Design the part that holds a frameless motor behind the strain wave gear of a robot's shoulder joint, 200 a year. From the gear housing's rear face, which has a 90 mm bore 11.5 mm deep and an outside of 118 mm, the stator (85 mm outside, 23 mm stack, windings 5.5 mm longer at each end) begins 2.5 mm to the rear; a 25 x 37 x 7 mm bearing that slides against a 1 mm wave washer begins 5.5 mm to the front, with a 32 x 4 mm shaft seal ahead of the washer, and an end shield closes the rear at 34 mm. The motor's reaction is 3.1 N m at peak, gear grease must stay out of the windings, and everything has to pass a 118 mm bore.

Stator, bearing and gear must share one axis, so all their seats belong in one turned piece. 6061-T6 machines well and leads the motor's heat away.

- A 90 mm spigot, 10.5 mm long and with 0.004 mm of play a side, centres the housing in the gear.
- A 4 mm flange of 117.6 mm takes six M2.5 screws. Their spacing is uneven, so the motor goes on one way only.
- The stator is bonded into an 85.05 mm bore with a 5 mm wall. The 3.1 N m are nothing for that area of glue.
- The bearing's boss stands inside the front winding. A groove 6.5 mm deep round it leaves 1 mm of air ahead of the winding, and saves length.
- The closed front wall, 6.5 mm thick under the groove, holds the seal and keeps the grease out.

Four M2.5 threads in the rear rim take the end shield. They sit in the 5 mm wall, which leaves little more than 1 mm toward the bore.

The model, in build123d:

```python
"""Shoulder motor housing. Seats for seal and stator, and for the front bearing, which slides against its spring. Its flange is set with liquid gasket, and closes the gear's grease room.
z runs to the rear from the joint's output face; the gear housing's rear face lies at z = 63.5."""

import math
from collections import namedtuple
from dataclasses import dataclass
from build123d import *

PITCH = {2: 0.4, 2.5: 0.45, 3: 0.5, 4: 0.7, 5: 0.8, 6: 1, 8: 1.25, 10: 1.5}
CLEAR = {2: 2.4, 2.5: 2.9, 3: 3.4, 4: 4.5, 5: 5.5, 6: 6.6, 8: 9, 10: 11}
PLAY = 0.025  # a side, on the links' pilots and on bonded seats
TRUE = 0.004  # a side, on the pilots and sliding seats that centre gear, motor and encoders, h5 in H6
EDGE = 0.4  # the usual lead-in on a turned edge


@dataclass(eq=False)
class Drive:
    """One size of joint cartridge. z runs from the output face to the board; the plugs lie toward +x."""

    name: str
    bolts: int  # into each of the two links
    bolt: float
    bolt_r: float
    flange_r: float
    body_r: float
    rim: float  # thickness of the sensor's rim
    clamp: float  # of the outer clamp ring
    flange: float  # of the housing's flange
    link_flange: float  # of a pitch link under its screws
    face: float  # where the sensor's gauged face lies
    web: tuple  # its shear web: inner radius, outer radius, thickness
    roller: tuple  # crossed roller bearing: bore, outside, width
    inner_clamp: tuple  # thickness, screw, its length
    gear: int  # frame size of the strain wave set
    gear_average: float  # N m that it bears on average
    efficiency: float
    spline: tuple  # outside, width, bolt circle, screw length
    cup: tuple  # length, boss, bore, bolt circle, boss thickness, screw, its length
    hub: float  # bore of the wave generator and of the brake's hub
    neck: float  # from the gear to the front motor bearing
    motor: tuple  # outside, stack, end winding, stator bore, rotor bore
    motor_rating: tuple  # N m all day, A for that, rpm without load
    ball: tuple  # motor bearings: name, bore, outside, width
    seal: tuple  # on the shaft: outside, width
    tube: tuple  # outside, wall
    tube_ball: tuple  # name, outside, width
    shield: float  # thickness of the end shield
    brake: tuple  # outside, length, screw circle radius, screw, its length, N m
    post_r: float  # circle of the board's spacers
    screws: dict  # lengths
    grams: dict

    def __post_init__(self):
        self.clamp_z = self.rim + 0.5
        self.roller_z = self.clamp_z + self.clamp
        self.roller_end = self.roller_z + self.roller[2]
        self.seat = self.roller_z + self.flange
        shoulder = round(0.6 * self.roller[2]) / 2
        self.lip_r = self.roller[0] / 2 + shoulder  # the output seal runs on it
        self.throat_r = self.roller[1] / 2 - shoulder
        self.pitch_r = self.gear * 1.27
        self.cup_room_r = round(self.pitch_r + 0.8, 1)
        self.inner_screw_r = round((self.cup_room_r + self.roller[0] / 2) / 2, 1)
        self.spline_z = self.roller_end + self.inner_clamp[0] + 1 + self.bolt
        self.spline_end = self.spline_z + self.spline[1]
        self.cup_z = self.spline_end - self.cup[0]
        self.hub_z = self.cup_z - SHIM
        self.ring_end = self.spline_z + self.spline[3] + 0.5  # the gear housing ends just behind the tips of the spline's screws
        self.spigot_r = self.spline[2] / 2 - self.bolt
        self.seal_z = self.spline_end + 1
        self.ball_z = self.spline_end + self.neck
        self.spring_z = self.ball_z - SPRING_ROOM
        self.stack_z = self.ball_z + self.ball[3] + 1
        self.stack_end = self.stack_z + self.motor[1]
        self.shield_z = self.stack_end + self.motor[2] + 1
        self.can_r = self.motor[0] / 2 + 5
        self.can_end = self.shield_z + SPIGOT
        self.brake_z = self.shield_z + self.shield
        self.rear_ball_z = self.brake_z - self.ball[3]
        self.brake_end = self.brake_z + self.brake[1]
        self.shaft_r = self.ball[1] / 2
        self.collar_r = self.shaft_r + 1.3  # bears on an inner ring only
        self.hub_r = self.hub / 2
        self.end_r = self.hub_r - FLAT  # the shaft's end is round, and lies under the flat
        self.shaft_end = self.brake_end
        self.sleeve_z = self.shaft_end - self.tube_ball[2] + 1  # the motor's encoder ring begins
        self.clip_z = self.sleeve_z - CLIP_T - 0.3  # the brake's hub ends at a snap ring
        self.board_z = self.brake_end + 7
        self.track_z = self.board_z - READ_HEAD_H - READ_GAP
        self.pin = (self.bolt + 1, 2 * self.bolt + 2)  # dowels: diameter, length
        self.pin_out = min(self.pin[0], 5)
        self.lead_r = self.brake[0] / 2 + 3
        self.notch_r = max(self.lead_r, TRACKS["motor"][2] + 5)  # the board's notches keep the leads off the motor's ring
        self.keeper = 3 if self.bolt > 3 else 2.5


SHIM = 1
SPIGOT = 2
FLAT = 0.5
WINDING_FILLET = 2
MOTOR_FLANGE, MOTOR_SCREWS = 4, (15, 75, 135, 225, 285, 345)  # uneven, so that the motor goes on one way only
SPRING_ROOM = 1
CLIP_T = 1.2
TRACKS = dict(output=(1.28, (13.04, 9.44), 14.5), motor=(2, (20.37, 16.37), 21.8))
READ_HEAD_H = 2.9
READ_GAP = 0.4
BOARD_POSTS = (-80, 0, 80)
SHOULDER = Drive(
    "Shoulder", bolts=8, bolt=5, bolt_r=68.5, flange_r=75, body_r=59, rim=11, clamp=8.5, flange=14, link_flange=8, face=4.5, web=(28, 38, 1),
    roller=(100, 116, 8), inner_clamp=(4, 4, 25), gear=32, gear_average=216, efficiency=0.65, spline=(110, 14, 100, 25), cup=(37.8, 52, 26, 40, 7, 8, 16),
    hub=23, neck=6, motor=(85, 23, 5.5, 63, 51), motor_rating=(2.4, 11.4, 2650), ball=("6805", 25, 37, 7), seal=(32, 4), tube=(12, 1),
    tube_ball=("6701-2RS", 18, 4), shield=5, brake=(56, 18, 24, 2.5, 20, 2.4), post_r=32.5, screws=dict(keeper=16, pitch=30, roll=25, output=16, board=30),
    grams=dict(spline=445, cup=178, generator=240, stator=460, rotor=191, roller=140, brake=290, tube_ball=3))
WRIST = Drive(
    "Wrist", bolts=6, bolt=3, bolt_r=40, flange_r=44, body_r=35.5, rim=7, clamp=5, flange=8.5, link_flange=7, face=-3.5, web=(14, 20, 0.8),
    roller=(60, 71, 5), inner_clamp=(2.5, 2.5, 20), gear=17, gear_average=39, efficiency=0.7, spline=(60, 6.5, 54, 12), cup=(27.9, 27.2, 11, 19, 4, 5, 10),
    hub=16, neck=6, motor=(50, 11, 4, 35, 26), motor_rating=(0.34, 2.1, 3400), ball=("6803", 17, 26, 5), seal=(23, 3), tube=(8, 0.8),
    tube_ball=("MR128-2RS", 12, 3.5), shield=4, brake=(38, 8, 16, 2, 8, 0.3), post_r=27.5, screws=dict(keeper=10, pitch=20, roll=16, output=8, board=25),
    grams=dict(spline=75, cup=30, generator=40, stator=98, rotor=41, roller=38, brake=62, tube_ball=1))
DOWN = (Align.CENTER, Align.CENTER, Align.MAX)
FLIP = Rot(180, 0, 0)
Holes = namedtuple("Holes", "places d depth tapped blind sink reamed", defaults=(False, False, None, False))
Turning = namedtuple("Turning", "outside inside")


def polar(r, angle):
    return r * math.cos(math.radians(angle)), r * math.sin(math.radians(angle))


def on_circle(r, count, z, start=0.0, facing=1):
    """Mouths on a bolt circle; count is their number, or their angles."""
    angles = [start + 360 * k / count for k in range(count)] if isinstance(count, int) else count
    return [Pos(*polar(r, a), z) * (FLIP if facing < 0 else Location()) for a in angles]


def drill(*kinds):
    """Cuts holes into the part that is being built. A blind thread is drilled two pitches deeper."""
    for h in kinds:
        with Locations(*h.places):
            Cylinder(h.d / 2, h.depth, align=DOWN, mode=Mode.SUBTRACT)
            if h.tapped and h.blind:
                Cylinder((h.d - PITCH[h.d]) / 2, h.depth + 2 * PITCH[h.d], align=DOWN, mode=Mode.SUBTRACT)
            if h.sink:
                Cylinder(h.sink[0] / 2, h.sink[1], align=DOWN, mode=Mode.SUBTRACT)


def stepped(start, outside, inside, edge=EDGE):
    """A turned section from its steps, each (radius, where it ends), with every standing edge chamfered."""
    chains = []
    for steps, way in ((outside, 1), (inside, -1)):
        points, z0 = [], start
        for k, (r, z1) in enumerate(steps):
            before = edge if k == 0 else min(edge, way * (r - steps[k - 1][0]))
            after = edge if k == len(steps) - 1 else min(edge, way * (r - steps[k + 1][0]))
            points += [(r - way * before, z0), (r, z0 + before)] if before > 0 else [(r, z0)]
            points += [(r, z1 - after), (r - way * after, z1)] if after > 0 else [(r, z1)]
            z0 = z1
        chains.append([p for p, q in zip(points, [None] + points) if q is None or math.dist(p, q) > 1e-6])
    return Turning(*chains)


def turn(section, mode=Mode.ADD):
    """Revolves a section into the part that is being built."""
    revolve(Face(Wire.make_polygon([(r, 0, z) for r, z in section.outside + section.inside[::-1]])), Axis.Z, mode=mode)


def face_groove(inner, outer, mouth, floor, corner):
    """Sinks a ring with rounded corners into a face of the part that is being built."""
    with BuildSketch(Plane.XZ) as section, Locations(((inner + outer) / 2, mouth)):
        RectangleRounded(outer - inner, 2 * abs(floor - mouth), corner)
    revolve(section.sketch.face(), Axis.Z, mode=Mode.SUBTRACT)


def motor_screw_circle(j, z):
    return on_circle((j.can_r + j.body_r) / 2, MOTOR_SCREWS, z)


def winding_groove(j):
    """Room for the front end winding round the bearing's boss: inner radius, outer radius, mouth, floor, corner."""
    outer = j.motor[0] / 2 - 1.2
    return max(j.ball[2] / 2 + 3, outer - 13), outer, j.stack_z, j.stack_z - j.motor[2] - 1, WINDING_FILLET


def motor_housing_section(j):
    outside = [(j.spigot_r - TRUE, j.ring_end), (j.body_r - 0.2, j.ring_end + MOTOR_FLANGE), (j.can_r, j.can_end)]
    inside = [(j.seal[0] / 2, j.spring_z), (j.ball[2] / 2 + TRUE, j.stack_z - 1), (winding_groove(j)[1], j.stack_z), (j.motor[0] / 2 + PLAY, j.can_end)]
    return stepped(j.seal_z, outside, inside, 0.3)


def motor_housing_holes(j):
    return dict(
        flange=Holes(motor_screw_circle(j, j.ring_end + MOTOR_FLANGE), CLEAR[2.5], MOTOR_FLANGE),
        shield=Holes(on_circle(j.can_r - 2.5, (45, 135, 225, 315) + BOARD_POSTS * (j is WRIST), j.can_end), 2.5, 7.5, tapped=True, blind=True))


j = SHOULDER

with BuildPart() as housing:
    turn(motor_housing_section(j))
    face_groove(*winding_groove(j))
    drill(*motor_housing_holes(j).values())

result = housing.part
```
